At the top of a forklift's moving mast a plate must carry one chain sheave on a pin that sticks out to one side. Measure from the pin's axis, x forward. The mast's head plate has its underside 83 mm above and runs from x = -91 to +30. The pin's end is 24.9 mm in diameter, and the chain runs 22 mm from the plate's face. On the other face a 20 mm thick block, pushed up by the lift cylinder, meets the plate with its underside 3 mm above the axis, over the same x range. The cylinder's axis lies 63 mm out from that face. On the block stands a 15 mm thick gusset, from x = -85 to -70 and at least 80 mm wide, which is welded to the block, to this plate and to the head plate. The chain's two strands pull down with 19 kN together. 400 a year, for outdoor use.

Since the sheave hangs on one side, the plate bends as well as pulls. I choose 15 mm S355, laser-cut and welded under the head plate over its full 121 mm. The 25 mm hole is drilled and reamed, and the pin is welded in.

At the hole 96 mm of width remain. The pull alone is 19 kN / 1,440 mm² = 13 MPa. The offset to the plate's middle, 29.5 mm, adds 0.56 kN·m, or 156 MPa if the block beside it gave no help. Above the block the cylinder's push counts too: it acts 100 mm from the chain, which makes 1.9 kN·m. The plate alone would see 419 MPa there, too much for S355, so the gusset must be welded in before the mast is loaded. Its 15 x 80 mm carry that moment at 119 MPa even without the plate.

Below the pin the plate goes on for 40 mm. Toward the rear the lower edge rises to 7 mm under the axis, which still leaves 10 mm below the cylinder's block for its weld. The outline is flat and unhanded, so the same plate serves left and right.

The model, in FreeCAD:

```python
"""Sheave hanger, drawn in the truck's axes: x forward, z up from the floor. The pin's axis is at x = 105, z = 2212."""

import FreeCAD as App
import Part
from FreeCAD import Vector

CLEARANCE = 100
LIFTED = 185

RAIL = (120, 50, 16)  # the moving mast's rolled channel: web, flange, wall; the plate ends at its back
RAIL_LENGTH = 2035
INNER_X = 195
INNER_BACK = INNER_X - RAIL[0] / 2
OUTER_TOP = CLEARANCE + RAIL_LENGTH
INNER_TOP = OUTER_TOP + LIFTED
RAM_SEAT = 2215
SHEAVE_X = 105
SHEAVE_Z = 2212
HEAD_Z = (INNER_TOP - 25, INNER_TOP + 5)
THICKNESS = 15

# Corners (x, z, radius)
corners = [
    (14, HEAD_Z[0], 0),
    (14, RAM_SEAT - 10, 10),
    (SHEAVE_X - 30, SHEAVE_Z - 40, 25),
    (INNER_BACK, SHEAVE_Z - 40, 10),
    (INNER_BACK, HEAD_Z[0], 0),
]
points = [Vector(x, 0, z) for x, z, radius in corners]
hanger = Part.Face(Part.makePolygon(points + points[:1])).extrude(Vector(0, THICKNESS, 0))

for x, z, radius in corners:
    if radius:
        middle = Vector(x, THICKNESS / 2, z)
        edges = [e for e in hanger.Edges if e.CenterOfMass.distanceToPoint(middle) < 1e-3]
        hanger = hanger.makeFillet(radius, edges)

bore = Part.makeCylinder(25 / 2, THICKNESS + 2, Vector(SHEAVE_X, -1, SHEAVE_Z), Vector(0, 1, 0))
hanger = hanger.cut(bore)

result = hanger
Part.show(result)
```
